- Carries a robot's electronics, 2 kg with wiring, above its battery.
- Datum: robot's centre, x forward, z = 0 at the tray's underside.
- Rests on four posts with M5 threads at (105, ±100) and (−205, ±88).
- Boards, with fixing holes 5 mm in from their corners and undersides at z = 10: 110 × 160 at (−165, 0), with a fifth hole at (−190, 4.5); 100 × 70 at (62, −40); 100 × 72 at (62, 38).
- Motor driver, flat on the tray: M4 at (−52 ± 36, ±70).
- Fuses hang under the rear board's rear edge, |y| < 60, and are changed from behind.
- Frame posts, 14 mm hexagon, pass at (35, ±95) and (−115, ±95), and a 25 mm drain pipe at (−99, −117).
- Cables run lengthwise along both flanks and need tying.
- Room: suspension begins at |y| = 128; battery clamps end 4 mm below.
- 3 g jolts. 1,000 a year.

Everything here bolts to one level, so a flat laser-cut plate does the job without a bend. It is 2 mm DC01, zinc plated.

The long span is 310 mm between front and rear posts. With about 30 N of units and own weight on a strip 168 mm wide, it sags 5 × 30 × 310³ / (384 × 210,000 × 112) = 0.5 mm. A 3 g jolt makes that 1.5 mm, inside the 4 mm gap below.

The outline follows the neighbours. It is 236 mm wide in front, where the posts pass through 18 mm holes, and narrows to 168 mm to pass inside the rear pair. A recess 124 mm wide in the rear edge leaves the fuses open from behind.

Holes of 4.2 mm take 13 pressed-in standoffs, and 5.4 mm holes take four clinch nuts for the driver, so every screw goes in from above. Ten pairs of slots leave 6 mm bridges for cable ties, which saves separate clips.

The part in CadQuery (millimetres):

```python
"""Equipment tray."""

import cadquery as cq


def corners(x, y, centre=(0, 0)):
    return [(centre[0] + i * x, centre[1] + j * y) for j in SIDES for i in SIDES]


CLEAR = {3: 3.4, 4: 4.5, 5: 5.5, 6: 6.6}  # ISO 273 medium
SIDES = (1, -1)
POST_AF, POSTS = 14, corners(75, 95, (-40, 0))
SHEET_T = 2
CLINCH_HOLE = 5.4
TRAY_POSTS = [(105, 100), (105, -100), (-205, 88), (-205, -88)]
BOARD_EDGE = 5
POWER_AT, POWER_SIZE, FUSE_POST = (-165, 0), (110, 160), (-25, 4.5)
CONTROL_AT, CONTROL_SIZE = (62, -40), (100, 70)
COMPUTER_AT, COMPUTER_SIZE = (62, 38), (100, 72)
DRIVER_AT = (-52, 0)
DRIVER_HOLES = corners(36, 70)
LANE_Y, MOTOR_TIE, CORNER_TIE = 82, (-28, 104), (82, 109)
TRAY_TIES = [(x, s * LANE_Y) for s in SIDES for x in (-95, 5, 85)] + [(x, s * y) for s in SIDES for x, y in (MOTOR_TIE, CORNER_TIE)]


def shifted(points, centre):
    return [(centre[0] + x, centre[1] + y) for x, y in points]


def board_holes(size, centre=(0, 0)):
    return corners(size[0] / 2 - BOARD_EDGE, size[1] / 2 - BOARD_EDGE, centre)


def holes(body, points, d):
    """Cuts round holes through the sheet."""
    return body.pushPoints(points).circle(d / 2).cutThruAll()


STANDOFFS = (board_holes(POWER_SIZE, POWER_AT) + board_holes(CONTROL_SIZE, CONTROL_AT) + board_holes(COMPUTER_SIZE, COMPUTER_AT)
             + shifted([FUSE_POST], POWER_AT))

half = [(118, 118), (-42, 118), (-42, 93), (-104, 93), (-104, 84), (-196, 84), (-196, 96), (-222, 96),
        (-222, 62), (-196, 62)]  # open under the power board's fuses
tray = (
    cq.Workplane("XY")
    .polyline(half + [(x, -y) for x, y in reversed(half)])
    .close()
    .extrude(SHEET_T)
    .edges("|Z")
    .fillet(3)
)
tray = holes(tray, [p for p in POSTS if p[0] > 0], POST_AF + 4)
tray = holes(tray, TRAY_POSTS, CLEAR[5])
tray = holes(tray, STANDOFFS, 4.2)
tray = holes(tray, shifted(DRIVER_HOLES, DRIVER_AT), CLINCH_HOLE)

# a bridge for each cable tie
tie_slots = (
    cq.Workplane("XY")
    .pushPoints([(x, y + s * 4.5) for x, y in TRAY_TIES for s in SIDES])
    .rect(7, 3)
    .extrude(SHEET_T)
    .edges("|Z")
    .fillet(1)
)

result = tray.cut(tie_slots)
```
